- Half of a junction where three frame tubes of a small robot's shell meet at 120°. It closes against a second half on the plane through the tubes' axes.
- Datum: the point where the axes cross. Each tube begins 11.5 mm from it.
- Tubes: 16 mm outside. Each has a socket with a 12.2 mm bore, 9.4 mm deep, widened to 13.6 mm from 6.9 mm in. Twelve keyways, 1.6 mm wide, reach a radius of 6.7 mm.
- It must click in without tools or glue, and must not turn in the socket.
- Players lift the robot by this frame: up to 8 N on one joint.
- 60 a year; light, and smooth to the hand.

Splitting the junction on its axes gives a flat face to print on, and the sockets then hold the halves together without screws.

Each of the three arms ends in half a 12 mm spigot, 9 mm long. Beside the parting face lie two snap arms, 1.4 mm thick, whose 0.5 mm barbs spring into the socket's wider ring. Because they lie flat on the printer's bed, they bend within the ABS layers and not across them. A separate arch between them carries a key 1 mm wide, which drops into any keyway and stops the joint turning.

The body matches the 16 mm tubes and is hollow, with side walls of 0.9 mm. The hollow's roof is cut flat at 5.9 mm, so that it prints as a short bridge without support. A 1.2 mm wall closes each arm behind its spigot. The outer edges of the parting face are broken by 0.3 mm, which makes the joint a neat seam.

The model, in build123d:

```python
"""Y half."""

from math import cos, radians, sin
from build123d import *

WALL = 0.9
SCREW_PILOT = 1.6
SHORT_SCREW = 6.5
TUBE_R = 8
Y_ARM = 11.5
SEAM = 0.3
SPIGOT_D = 12
SPIGOT_L = 9
TUBE_HOLLOW_R = TUBE_R - WALL
TUBE_ROOF = 5.9
TUBE_END_WALL = 1.2
SNAP_ARM_T, SNAP_ARM_ARC, SPIGOT_CROWN, BARB, BARB_L = 1.4, 36, 6.2, 0.5, 2
KEY_W = 1
KEY_H = 0.6
FOOT_W = 7
Y_BOSS, Y_BOSS_TOP = 7.5, 9


def polar(radius, angle):
    return radius * cos(radians(angle)), radius * sin(radians(angle))


BELOW = (Align.CENTER, Align.CENTER, Align.MAX)


def half_spigot():
    """Half a spigot along +x, on z = 0: an arch with a key on top, and a barbed arm on each side."""
    r, hold = SPIGOT_D / 2, SPIGOT_L - BARB_L
    with BuildPart(mode=Mode.PRIVATE) as spigot:
        with BuildSketch():
            Polygon((0, r - SNAP_ARM_T), (SPIGOT_L, r - SNAP_ARM_T), (SPIGOT_L, r - SEAM), (hold + 0.4, r + BARB), (hold, r + BARB), (hold - 0.2, r), (0, r), align=None)
        revolve(axis=Axis.X, revolution_arc=SNAP_ARM_ARC)
        mirror(about=Plane.XZ)
        with BuildSketch(Plane.YZ):
            Circle(r)
            Rectangle(KEY_W, r + KEY_H, align=(Align.CENTER, Align.MIN))
            Rectangle(SPIGOT_CROWN, SPIGOT_D, align=(Align.CENTER, Align.MIN), mode=Mode.INTERSECT)
            Rectangle(SPIGOT_CROWN - 2 * WALL, r - 1.5 * WALL, align=(Align.CENTER, Align.MIN), mode=Mode.SUBTRACT)
        extrude(amount=SPIGOT_L - 1)
    return spigot.part


def half_tube_section():
    """The tube's upper half; its edges are broken, so that the two halves show a seam."""
    edge = (TUBE_R ** 2 - SEAM ** 2) ** 0.5
    with BuildSketch(mode=Mode.PRIVATE) as section:
        with BuildLine():
            Polyline((-edge, SEAM), (SEAM - TUBE_R, 0), (TUBE_R - SEAM, 0), (edge, SEAM))
            ThreePointArc((edge, SEAM), (0, TUBE_R), (-edge, SEAM))
        make_face()
    return section.sketch


def half_tube_hollow():
    """Its roof is flat, and prints as a bridge."""
    with BuildSketch(mode=Mode.PRIVATE) as section:
        Circle(TUBE_HOLLOW_R)
        Rectangle(2 * TUBE_R, 2 * TUBE_ROOF, mode=Mode.INTERSECT)
    return section.sketch


boss = False

with BuildPart(mode=Mode.PRIVATE) as arm:
    extrude(Plane.YZ * half_tube_section(), amount=Y_ARM)
    extrude(Plane.YZ * half_tube_hollow(), amount=Y_ARM - TUBE_END_WALL, mode=Mode.SUBTRACT)
    with BuildSketch():
        Polygon((0, 0), polar(3 * Y_ARM, -60), polar(3 * Y_ARM, 60), align=None)
    extrude(amount=TUBE_R + 1, mode=Mode.INTERSECT)
    with Locations((Y_ARM, 0)):
        add(half_spigot())
with BuildPart() as half:
    with PolarLocations(0, 3):
        add(arm.part)
    if boss:  # only for a variant that takes a screw; this half has no boss
        with Locations(Pos(*polar(Y_BOSS, 120), Y_BOSS_TOP)):
            Cylinder(FOOT_W / 2, Y_BOSS_TOP, align=BELOW)
            Hole(SCREW_PILOT / 2, SHORT_SCREW + 1)

result = half.part
```
